- Holds a warning beacon above the front wall of a robot's cabinet, and backs the camera mount and microphone on that wall.
- Datum: middle of the wall's top edge, in its outer face; x is positive outward, z up.
- Behind the edge the cabinet's top slopes down and lies flat at z = -13 from x = -42 on.
- Camera mount: back face 26 mm wide, from z = -44 to -28, with two M3 screws at y = ±7.5, z = -36.
- Microphone: 18 mm wide, one M3 screw at y = -42, z = -11. All three screws go on into threads behind the wall.
- Beacon: 46 mm across, M12 stud, nut 6 mm thick; axis at x = -53, y = 0.
- A cable gland stands behind x = -110.
- Load: a hand pressing on the beacon, 50 N.
- Disinfectant wipes. 20 a year.

Three screws already pass through the wall for camera and microphone, so the bracket is clamped under them and needs no fixings of its own.

It is an angle of 1.5 mm DC01, laser-cut, bent once and powder-coated against the wipes. One leg lies on the wall down to z = -48, just past the camera mount, so that the mount sits flat. The other rests on the wall's edge and reaches back 80 mm. Below it the cabinet's top leaves 13 mm, which takes the beacon's 6 mm nut.

The width runs from y = -52 to 26. One side ends just past the microphone and the other 3 mm past the beacon, so the shape is lopsided but no larger than it must be. The rear two corners stand free 13 mm above the cabinet's top, where a wiping hand runs into them and square ones could cut or catch it. All four corners are therefore rounded to a 5 mm radius.

A 50 N press 53 mm behind the fold gives 2.7 N m. Over 78 mm of width that is about 90 MPa. The holes are 3.4 mm for the M3 screws and 12.2 mm for the stud.

The model, in CadQuery:

```python
"""Head bracket. Lies on the nose wall (x = 0) and reaches back over its top.

Heights are from the cabinet's underside: the brief's datum lies at z = 900.
"""

import cadquery as cq

CAB_L = 730
CAB_H = 900
END_X = CAB_L / 2
BRACKET_T = 1.5
HEAD_Y, HEAD_LOW, HEAD_REACH = (-52, 26), 852, 80  # bracket for beacon, camera and microphone
HEAD_CORNER = 5  # radius, for the hand that wipes the robot
BEACON_X = 312
MOUNT_SCREWS = [(-7.5, 864), (7.5, 864)]
MIKE_AT = (-42, 889)
CLEAR = {3: 3.4, 4: 4.5, 5: 5.5, 6: 6.6, 8: 9}


def bend_radius(t):
    return max(t, 1)


r = bend_radius(BRACKET_T)  # inside
top = CAB_H + BRACKET_T

bracket = (
    cq.Workplane("XZ", origin=(0, HEAD_Y[0], 0))
    .moveTo(BRACKET_T, HEAD_LOW)
    .lineTo(BRACKET_T, CAB_H - r)
    .tangentArcPoint((-r, top), relative=False)
    .lineTo(-HEAD_REACH, top)
    .lineTo(-HEAD_REACH, CAB_H)
    .lineTo(-r, CAB_H)
    .tangentArcPoint((0, CAB_H - r), relative=False)
    .lineTo(0, HEAD_LOW)
    .close()
    .extrude(HEAD_Y[0] - HEAD_Y[1])
)
bracket = bracket.edges("|Z").edges("<X").fillet(HEAD_CORNER)  # the rear corners
bracket = bracket.edges("|X").edges("<Z").fillet(HEAD_CORNER)  # the lower corners

wall_holes = (
    cq.Workplane("YZ")
    .pushPoints(MOUNT_SCREWS + [MIKE_AT])
    .circle(CLEAR[3] / 2)
    .extrude(3, both=True)
)
beacon_hole = (
    cq.Workplane("XY", origin=(0, 0, CAB_H))
    .center(BEACON_X - END_X, 0)
    .circle(12.2 / 2)
    .extrude(3, both=True)
)

result = bracket.cut(wall_holes).cut(beacon_hole)
```
